This is the upper front cover of a robot's torso, which leans back 20°; sizes run from the shoulder axis, forward and down the torso. At 167 mm down it is joined for good to a belly cover, an oval with half axes of 168 mm forward and 159 mm across, whose lip stands 4 mm up, 10.2 mm inside that oval. A rear cover meets it at the axis plane with a 0.5 mm seam; its tongues reach 6 mm forward, with outer faces 159.8 mm from the middle, 40 to 85 mm down. Bearing housings of 50 mm diameter cross both sides on the axis. Felt rings, squeezed to 4 mm, seal against thighs 167 mm from the middle. A fixed cowl hides the front from about 32 mm below axis height upward, so the cover must drop 65 mm before it draws forward. It is seen closely and bears only hand pressure. Ten a year.

At ten a year a mould can't pay for this curved shell, so it is printed in PA12, 3 mm thick, then filled, sanded and painted.

The felt rings need flat faces, so a pad stands out of the oval on each side to 163 mm from the middle, 4 mm short of the thigh. Its inner face at 160 mm slides over the rear cover's tongues with 0.2 mm of play, which keeps the seam flush.

Each housing sits in a quarter-round of 25.5 mm radius. Above it the side is open for the same 25.5 mm, so that the housing passes up through the gap as the cover drops. The thigh hides that opening.

At the waist the wall thickens inward to a flange 10 mm wide and 4 mm high. It fits round the belly's lip with 0.2 mm for glue, and gives the joint far more area than a 3 mm edge. The front rim ends 22 mm below axis height, about 10 mm up behind the cowl.

CAD program (FreeCAD, mm):

```python
"""Chest front. The origin is the middle of the shoulder axis; x points forward, y left and z up the torso. u stands for x, and s for -z, down the torso."""

import math
import FreeCAD as App
import Part
from FreeCAD import Vector

WHEEL_R = 75
LEG_LENGTH, LEG_LEAN, BODY_LEAN = 490, 20.5, 20
SHOULDER_Z = WHEEL_R + LEG_LENGTH * math.cos(math.radians(LEG_LEAN))
WALL = 3
BODY_HALF_DEPTH, BODY_HALF_WIDTH = 168, 159
CHEST_BACK = [(-125, 148), (-75, 162), (-33, 172), (20, 176), (70, 173), (120, 169), (170, BODY_HALF_DEPTH)]  # s, and the back behind the axis
CHEST_RIM = [(-260, 594), (-115, 548), (-70, 582), (60, 582), (150, 512), (260, 512)]  # under the cowl, on the standing robot: level forward from the shoulder axis, and height above the floor
WAIST_S = 167  # chest and belly are printed apart and bonded here
SEAM = 0.5
PAD_Y, PAD_U, PAD_S = 163, (-75, 92), (-70, 98)
HOUSING_D = 50


def sin(a):
    return math.sin(math.radians(a))


def cos(a):
    return math.cos(math.radians(a))


def on_body(x, z):
    """A place of the standing robot as (u, s) on the body."""
    z -= SHOULDER_Z
    return x * cos(BODY_LEAN) + z * sin(BODY_LEAN), x * sin(BODY_LEAN) - z * cos(BODY_LEAN)


def block(x, y, z):
    return Part.makeBox(x[1] - x[0], y[1] - y[0], z[1] - z[0], Vector(x[0], y[0], z[0]))


def across(points, half):
    """An outline in (x, z), run across the robot."""
    wire = Part.makePolygon([Vector(x, -half, z) for x, z in points + points[:1]])
    return Part.Face(wire).extrude(Vector(0, 2 * half, 0))


def ellipse(centre, rx, ry):
    if rx >= ry:
        curve = Part.Ellipse(centre + Vector(rx, 0, 0), centre + Vector(0, ry, 0), centre)
    else:
        curve = Part.Ellipse(centre + Vector(0, ry, 0), centre - Vector(rx, 0, 0), centre)
    return Part.Wire([curve.toShape()])


def chest_form(wall):
    sections = []
    for s, back in CHEST_BACK:
        centre = Vector((BODY_HALF_DEPTH - back) / 2, 0, -s)
        sections.append(ellipse(centre, (BODY_HALF_DEPTH + back) / 2 - wall, BODY_HALF_WIDTH - wall))
    body = Part.makeLoft(sections, True, False, False, 8)

    # shoulder pads
    corners = [(PAD_U[0] + wall, PAD_S[0], 12), (PAD_U[1] - wall, PAD_S[0], 12), (PAD_U[1] - wall, PAD_S[1] - wall, 14 - wall), (PAD_U[0] + wall, PAD_S[1] - wall, 30 - wall)]
    half = PAD_Y - wall
    pads = block((PAD_U[0] + wall, PAD_U[1] - wall), (-half, half), (wall - PAD_S[1], -PAD_S[0]))
    for u, s, radius in corners:
        corner = Vector(u, 0, -s)
        pads = pads.makeFillet(radius, [e for e in pads.Edges if e.CenterOfMass.distanceToPoint(corner) < 0.01])
    pads = pads.makeFillet(8 - wall, [e for e in pads.Edges if abs(e.CenterOfMass.y) > half - 0.01])
    return body.fuse(pads)


def chest():
    # bonding flange
    z = 4 - WAIST_S - 10
    opening = Part.Ellipse(Vector(10 - BODY_HALF_DEPTH, 0, z), Vector(0, 10 - BODY_HALF_WIDTH, z), Vector(0, 0, z))
    opening = Part.Face(Part.Wire([opening.toShape()])).extrude(Vector(0, 0, 10))
    flange = block((-200, 200), (-200, 200), (z, z + 10)).cut(opening)
    room = chest_form(WALL).cut(flange)

    shell = chest_form(0).cut(room)
    shell = shell.cut(block((-300, 300), (-300, 300), (-300, -WAIST_S)))
    rim = [on_body(*p) for p in [*CHEST_RIM, (260, 800), (-260, 800)]]
    return shell.cut(across([(u, -s) for u, s in rim], 300))


piece = chest().cut(block((-300, SEAM / 2), (-300, 300), (-300, 300)))

# housing hole, open above the shoulders, so that the shell can drop from under the cowl
r = HOUSING_D / 2 + 0.5
bottom, side = Vector(0, -300, -r), Vector(r, -300, 0)
arc = Part.Arc(bottom, Vector(r * cos(45), -300, -r * sin(45)), side).toShape()
lines = Part.makePolygon([side, Vector(r, -300, 300), Vector(0, -300, 300), bottom])
slot = Part.Face(Part.Wire([arc] + lines.Edges)).extrude(Vector(0, 600, 0))

result = piece.cut(slot)
Part.show(result)
```
